This part carries a heavy swivel castor at the front of a transfer cart. The cart stands on four points, so on uneven floor one castor can take 22 kN.

Datum: the middle of the bay between two cross beams.
- The beams are 80 mm deep and their facing sides are 440 mm apart.
- The castor's top plate is 255 mm across the cart and 200 mm along it. It must sit 35 mm below the beams' tops.
- Its four M16 bolts stand 210 mm apart across and 160 mm along. The swivel axis is 75 mm ahead of the datum.
- The wheels touch the floor 100 mm from the swivel axis, in any direction.
- Bolts go in from below; there is no access from above once the cart is built.
- 120 a year, indoor use.

With the wheels trailing backward, the 22 kN acts 245 mm from the front beam, so the rear beam takes 12.3 kN. At the rear bolt row, 215 mm from that beam, the bending moment is 2.6 kN m.

A plate 300 mm wide and 20 mm thick, less two 16 mm holes, has a section modulus of 17,900 mm³. The stress is 147 MPa, with no credit for the welded ends. S235 carries that, and needs no ribs in a bay where the castor must swivel.

The plate fills the bay's 440 mm and is welded to both beams. The four holes are tapped M16, because no nut can be held from above, and 20 mm of thickness gives a full depth of thread. They sit 75 mm ahead of the middle, where the swivel has to be. It is laser-cut and tapped.

The model, in CadQuery:

```python
"""Castor pad."""

import cadquery as cq

BEAM = (80, 80, 6)  # tubes are (width, height, wall)
BEAM_Y = (-920, -400, -60, 325, 710)
CASTOR_BAY, CASTOR_BAY_Y = BEAM_Y[1] - BEAM_Y[0] - BEAM[0], (BEAM_Y[0] + BEAM_Y[1]) / 2  # clear length and middle of the bay between the first two beams
CASTOR_Y = -735
CASTOR_HOLES = (210, 160)
CASTOR_PAD = 300
CASTOR_PAD_T = 20
SIDES = (1, -1)


def grid(x, y):
    return [(i * x / 2, k * y / 2) for i in SIDES for k in SIDES]


length = CASTOR_PAD
width = CASTOR_BAY
thickness = CASTOR_PAD_T
holes = [(x, y + CASTOR_Y - CASTOR_BAY_Y) for x, y in grid(*CASTOR_HOLES)]
d = 16

result = (
    cq.Workplane("XY")
    .rect(length, width)
    .pushPoints(holes)
    .circle(d / 2)
    .extrude(thickness)
)
```
